- Job: encloses the encoder of a flameproof servo motor and carries its terminal box.
- Distances run rearward from the front joint face, heights from the shaft axis, in mm.
- Front: end shield with a 52 spigot, 17 long; four M5 threads on 70 x 34.
- Rear, at 99: cover with a 52 spigot, 17 long, and four M4 screws on 45 x 54.
- Inside: encoder 36 across, from 12.5 to 47.5, with leads beside it that rise to the box.
- Top: box cover, bore 70, on a vertical axis at 49; its foot rests at height 34; four M4 screws, 66 along by 70 across.
- Terminal board, 66 across, at height 51, with plugs hanging 15 below it; two M3 screws at (18, 21.5) and (−18, −21.5), forward and across from the box axis. M4 earth point at (−25, 5), with a clamp under its screw, 12 along by 9 across and 1 thick, that must not turn.
- Joints need 12.5 of flame path; 10 bar test. 800 a year.

Encoder chamber and box base could be two pieces, but that adds a flame joint. I make them one A356 sand casting, round a single core that is held at its three openings: front, rear and top.

The chamber is cored to 55 mm, so only the two 52 mm joints need boring. In a 62 mm wide body that leaves 3.5 mm at the sides. A well of 62 mm opens upward, and a 30 mm wide window joins it to the chamber for the leads.

The box joint is a ring, 17 mm high, that stands on the base. Its wall is 4 mm, and 2.8 mm under the O-ring groove. The groove starts 13.5 mm up, which leaves 13 mm of path. The terminal board lies on the ring's rim.

Bosses in the well take the blind holes for board and earth screws. The box screws' holes run through the base, but outside the ring. The M5 screws pass 6 mm ears with milled seats.

CAD program (CadQuery, mm):

```python
"""Rear housing. Encoder housing and terminal box base in one casting.

The origin is on the shaft axis, in the front joint face. Z runs forward, so all that lies behind that face is negative; X is across and Y up.
HOUSING_AT, SHIELD_AT, REAR_AT and BOX_AT count from the motor's mounting face, 175 in front of the joint face.
"""

import math
import cadquery as cq

AXIS_HEIGHT = 32
LEAD = 0.5  # lead-in chamfer of bores, spigots and journals
DRAFT = 1  # degrees, on castings
SLOPE = math.tan(math.radians(DRAFT))
CLEAR = {3: 3.4, 4: 4.5, 5: 5.5}  # clearance holes
PITCH = {3: 0.5, 4: 0.7, 5: 0.8, 20: 1.5, 32: 1}
SPIGOT, FLAME_PLAY = 17, 0.05
GROOVE_AT = 13.5
GROOVE_W = 2
GROOVE_DEPTH = 1.2
JOINT_D = 52
BOX_JOINT_D = 70
FLANGE_T = 7
BODY_L = 157
CLAMP_T = 1
CLAMP_L = 9
CLAMP_W = 12
CHANNEL_W, CHANNEL_R = CLAMP_L + 0.2, 1.5  # the earth clamp is sunk by its thickness in a channel that keeps it from turning
COLLAR, COLLAR_T, COLLAR_R = 64, 11, 7
LUG_GRID = (70, 34)
LUG_D = 10
EAR_R = 1.5
REAR_L, REAR_W, PANEL_H, PANEL_R = 99, 62, 26, 8
RIB_W, RIB_H, RIB_R, NOTCH_R = 54, 8.5, 4, 2.5
NOTCH = (22.5, 21)  # root of the groove between side panel and corner rib
EAR_T, EAR_STOCK = 6, 0.5
SEAT_W, SEAT_L, SEAT_FLOOR = 6, 15, 30.5  # milled seats of the lug screws
BASE_W, BASE_L, BASE_TOP, BASE_T, BASE_R = 80, 94, 34, 7, 4
STEP_W, STEP_T = 77, 4.5
CHAMBER_D, WELL_D, WELL_FLOOR, WINDOW_W = 55, 62, 25.5, 30  # cored
BOX_AT, BOX_GRID = -224, (66, 70)
COVER_GRID, COVER_HOLE = (45, 54), (8.2, 10)  # M4 thread and drill depth
BOARD_SCREWS, BOARD_HOLE = [(18, 21.5), (-18, -21.5)], (7.3, 9)  # from the box's centre, forward and across
INNER_EARTH, INNER_EARTH_D, WELL_BOSS_D, INNER_EARTH_HOLE = (-25, 5), 14, 10, (9, 11)  # M4 thread and drill depth
HOUSING_AT = -FLANGE_T
SHIELD_AT = HOUSING_AT - BODY_L
REAR_AT = SHIELD_AT - COLLAR_T
WELL_AT = BOX_AT - REAR_AT
WELL_TOP = BASE_TOP + SPIGOT


def grid(x_span, y_span):
    return [(sx * x_span / 2, sy * y_span / 2) for sx, sy in ((1, 1), (-1, 1), (-1, -1), (1, -1))]


def both_sides(half):
    """A closed list of corners (x, y, radius) from the half of it that lies at x >= 0."""
    return [*half, *((-x, *rest) for x, *rest in reversed(half) if x)]


def outline(corners):
    """A sketch through corners (x, y) or (x, y, radius), counter-clockwise."""
    sketch = cq.Sketch().face(cq.Wire.makePolygon([cq.Vector(*c[:2]) for c in corners], close=True))
    for x, y, radius in (c for c in corners if len(c) > 2 and c[2]):
        sketch = sketch.vertices(cq.selectors.NearestToPointSelector((x, y, 0))).fillet(radius).reset()
    return sketch


def turned(points):
    """Points (diameter, z) as a section revolved about Z."""
    return cq.Workplane("XZ").polyline([(d / 2, z) for d, z in points]).close().revolve(360, (0, 0, 0), (0, 1, 0))


def spigot_line(bore, shoulder, way):
    """A flameproof spigot for that bore, from its free end to its shoulder."""
    d, end = bore - FLAME_PLAY, shoulder + way * SPIGOT
    return [(d - 2 * LEAD, end), (d, end - way * LEAD), (d, shoulder)]


def solid_of(points):
    """The solid between a line of points (diameter, z) and the axis."""
    return turned([(0, points[0][1]), *points, (0, points[-1][1])])


def band(inner, outer, z0, z1):
    return turned([(inner, z0), (outer, z0), (outer, z1), (inner, z1)])


def oring_groove(bore, shoulder, way):
    return band(bore - 2 * GROOVE_DEPTH, bore + 1, shoulder + way * GROOVE_AT, shoulder + way * (GROOVE_AT + GROOVE_W))


def blind_tap(size, thread, drilled, point=118):
    """A tapped blind hole from z = 0 downward: thread at the major diameter, then the tap drill and its point."""
    core = size - PITCH[size]
    tip = (0, -drilled - core / 2 / math.tan(math.radians(point / 2)))
    return turned([(0, 0), (size, 0), (size, -thread), (core, -thread), (core, -drilled), tip]).val()


LOWER_HALF = [(0, -AXIS_HEIGHT), (RIB_W / 2, -AXIS_HEIGHT + RIB_W / 2 * SLOPE, RIB_R), (RIB_W / 2, RIB_H - AXIS_HEIGHT, NOTCH_R),
              (NOTCH[0], -NOTCH[1], NOTCH_R), (REAR_W / 2, -PANEL_H / 2, PANEL_R)]
TAIL_CORNERS = both_sides([*LOWER_HALF, *((x, -y, *r) for x, y, *r in reversed(LOWER_HALF))])
BASE_CORNERS = both_sides([*LOWER_HALF, (REAR_W / 2, PANEL_H / 2, PANEL_R), (*NOTCH, NOTCH_R), (STEP_W / 2, BASE_TOP - BASE_T - STEP_T, 1),
                           (STEP_W / 2, BASE_TOP - BASE_T - 0.1, 0.6), (BASE_W / 2, BASE_TOP - BASE_T, 0.8), (BASE_W / 2, BASE_TOP)])
BOX_SCREWS = grid(*BOX_GRID)
WELL_BOSSES = [*((at, WELL_BOSS_D) for at in BOARD_SCREWS), (INNER_EARTH, INNER_EARTH_D)]
CHANNEL_L = CLAMP_W + 1


def well_plane(height):
    """The box's axes in the rear housing: forward, across, up."""
    return cq.Workplane(cq.Plane(origin=(0, height, WELL_AT), xDir=(0, 0, 1), normal=(0, 1, 0)))


def collar(thickness):
    """The square collar with its four ears, on the end shield and on the rear housing."""
    half = COLLAR / 2
    square = outline(both_sides([(0, -half), (half, -half + half * SLOPE, COLLAR_R), (half, half - half * SLOPE, COLLAR_R), (0, half)]))
    ears = (
        cq.Workplane("XY")
        .pushPoints([(0, LUG_GRID[1] / 2), (0, -LUG_GRID[1] / 2)])
        .slot2D(LUG_GRID[0] + LUG_D, LUG_D)
        .extrude(-thickness)
    )
    return (
        cq.Workplane("XY")
        .placeSketch(square)
        .extrude(-thickness)
        .union(ears)
        .edges("|Z")
        .filter(lambda e: abs(abs(e.Center().x) - half) < 0.01 and abs(e.Center().y) < (LUG_GRID[1] + LUG_D) / 2 + 0.01)
        .fillet(EAR_R)
    )


def plan_limit(length, radius):
    """All that lies less than length behind the rear housing's face, with draft from the parting in the middle."""
    half = BASE_W / 2 + 0.01
    plan = outline([(-half, 0, radius), (-half, -length, radius), (0, -length - half * SLOPE), (half, -length, radius), (half, 0, radius)])
    return cq.Workplane("XZ", origin=(0, BASE_W, 0)).placeSketch(plan).extrude(2 * BASE_W)


def rear_housing_body():
    """The outside of the rear housing, without the spigot for the box cover."""
    flange = collar(2 * EAR_T).intersect(plan_limit(EAR_T + EAR_STOCK, 0))
    tail = cq.Workplane("XY").placeSketch(outline(TAIL_CORNERS)).extrude(-REAR_L)
    return (
        cq.Workplane("XY")
        .placeSketch(outline(BASE_CORNERS))
        .extrude(-REAR_L)
        .intersect(plan_limit(BASE_L, BASE_R))
        .union(tail)
        .union(flange)
    )


def disc(d, at=(0, 0)):
    return cq.Face.makeFromWires(cq.Wire.makeCircle(d / 2, cq.Vector(*at), cq.Vector(0, 0, 1)))


def well_room(bottom, height):
    """The room under the terminal board, round the bosses of its screws and of the inner earth screw."""
    face = disc(WELL_D).cut(*(disc(d, at) for at, d in WELL_BOSSES)).clean().Faces()[0]
    corners = [v for v in face.Vertices() if min(abs(math.dist((v.X, v.Y), at) - d / 2) for at, d in WELL_BOSSES) < 0.01
               and math.hypot(v.X, v.Y) > WELL_D / 2 - 0.01]
    room = cq.Solid.extrudeLinear(face.fillet2D(3, corners), cq.Vector(0, 0, height))
    return cq.Workplane(obj=room.moved(well_plane(bottom).plane.location))


def rear_housing_room(top):
    """The cored room: the encoder's chamber, the window for the leads and the well above it."""
    window = well_room(0, WELL_FLOOR + 3).intersect(cq.Workplane("XY").box(WINDOW_W, 2 * BASE_W, 4 * REAR_L))
    well = well_room(WELL_FLOOR, top - WELL_FLOOR).faces("<Y").edges().fillet(2)
    chamber = band(0, CHAMBER_D, SPIGOT + LEAD - REAR_L, -SPIGOT - LEAD).edges("%CIRCLE").chamfer(3)
    return chamber.union(well.union(window))


ring = solid_of(spigot_line(BOX_JOINT_D, BASE_TOP, 1)).cut(oring_groove(BOX_JOINT_D, BASE_TOP, 1))

part = rear_housing_body()
part = part.union(cq.Workplane(obj=ring.val().moved(well_plane(0).plane.location)))
part = part.cut(rear_housing_room(WELL_TOP))
part = part.cut(solid_of([(JOINT_D + 2 * LEAD, 0), (JOINT_D, -LEAD), (JOINT_D, LEAD - REAR_L), (JOINT_D + 2 * LEAD, -REAR_L)]))

for side in (1, -1):
    seats = (
        cq.Workplane(cq.Plane(origin=(side * SEAT_FLOOR, 0, -EAR_T - SEAT_W / 2), xDir=(0, 1, 0), normal=(side, 0, 0)))
        .pushPoints([(LUG_GRID[1] / 2, 0), (-LUG_GRID[1] / 2, 0)])
        .slot2D(SEAT_L, SEAT_W)
        .extrude(LUG_D + 1)
    )
    part = part.cut(seats)

part = part.copyWorkplane(cq.Workplane("XY")).pushPoints(grid(*LUG_GRID)).hole(CLEAR[5], EAR_T + 1)

cover_tap = blind_tap(4, *COVER_HOLE)
rear_face = cq.Workplane(cq.Plane(origin=(0, 0, -REAR_L), xDir=(1, 0, 0), normal=(0, 0, -1)))
part = part.copyWorkplane(rear_face).pushPoints(grid(*COVER_GRID)).cutEach(lambda at: cover_tap.moved(at), True)

# M4, through, outside the enclosure
part = part.copyWorkplane(well_plane(BASE_TOP)).pushPoints(BOX_SCREWS).hole(4, BASE_T + STEP_T + 2)

board_tap = blind_tap(3, *BOARD_HOLE)
part = part.copyWorkplane(well_plane(WELL_TOP)).pushPoints(BOARD_SCREWS).cutEach(lambda at: board_tap.moved(at), True)

channel = (
    well_plane(WELL_TOP)
    .pushPoints([(INNER_EARTH[0] + CHANNEL_R, INNER_EARTH[1])])
    .placeSketch(cq.Sketch().rect(CHANNEL_L + 2 * CHANNEL_R, CHANNEL_W).vertices().fillet(CHANNEL_R))  # open toward the middle of the well
    .extrude(-CLAMP_T)
)
part = part.cut(channel)

earth_tap = blind_tap(4, *INNER_EARTH_HOLE)
part = part.copyWorkplane(well_plane(WELL_TOP - CLAMP_T)).pushPoints([INNER_EARTH]).cutEach(lambda at: earth_tap.moved(at), True)

result = part
```
